In a belt reducer, a motor plate has to stand parallel to a base plate, 46 mm away, with the belt running between them. Four spacers hold it there; design the spacer.

An M6 screw runs down the middle of each and is tightened to about 9 kN. At the motor plate it passes through a slot 6.6 mm wide, because the motor is shifted to tension the belt. At the base plate it enters a thread. The back of the belt passes 13.8 mm from the axis of the nearer spacers.

All four must be equally long, or the motor shaft tilts and the belt walks to one side. The reducer is carried on a moving axis, in wood dust. With three reducers a machine we need 1,440 a year.

This is a plain sleeve in compression, so it is turned from 6061 bar and faced to length. Facing gives square ends and four equal lengths of 46 mm, which keep the motor shaft parallel to the driven one. Aluminium is light on a moving axis and needs only anodising.

The bore is 6.6 mm, the normal clearance for M6. The outside is 14 mm, which leaves 6.8 mm to the belt.

The slot decides whether 14 mm is enough. It takes away much of the bearing face and leaves about 65 mm² in contact. At 9 kN that is 138 MPa, half of what 6061-T6 stands before it yields. The sleeve's own section is 120 mm², or 75 MPa.

The part in build123d (millimetres):

```python
"""Motor post."""

from build123d import *

CLEAR = {4: 4.5, 5: 5.5, 6: 6.6, 8: 9, 10: 11}  # ISO 273 medium
POST_D = 14
POST_L = 46


def outline(points, radius=0):
    with BuildSketch() as sketch:
        Polygon(*(points if sum(a[0] * b[1] - a[1] * b[0] for a, b in zip(points, points[1:] + points[:1])) > 0 else points[::-1]), align=None)
        if radius:
            fillet(sketch.vertices(), radius)
    return sketch.sketch


def turned(profile):
    """A body of revolution about z, from (diameter, z) corners."""
    with BuildPart() as part:
        with BuildSketch(Plane.XZ):
            add(outline([(d / 2, z) for d, z in profile]))
        revolve(axis=Axis.Z)
    return part.part


bore = CLEAR[6]
d = POST_D
length = POST_L

result = turned([(bore, 0), (d, 0), (d, length), (bore, length)])
```
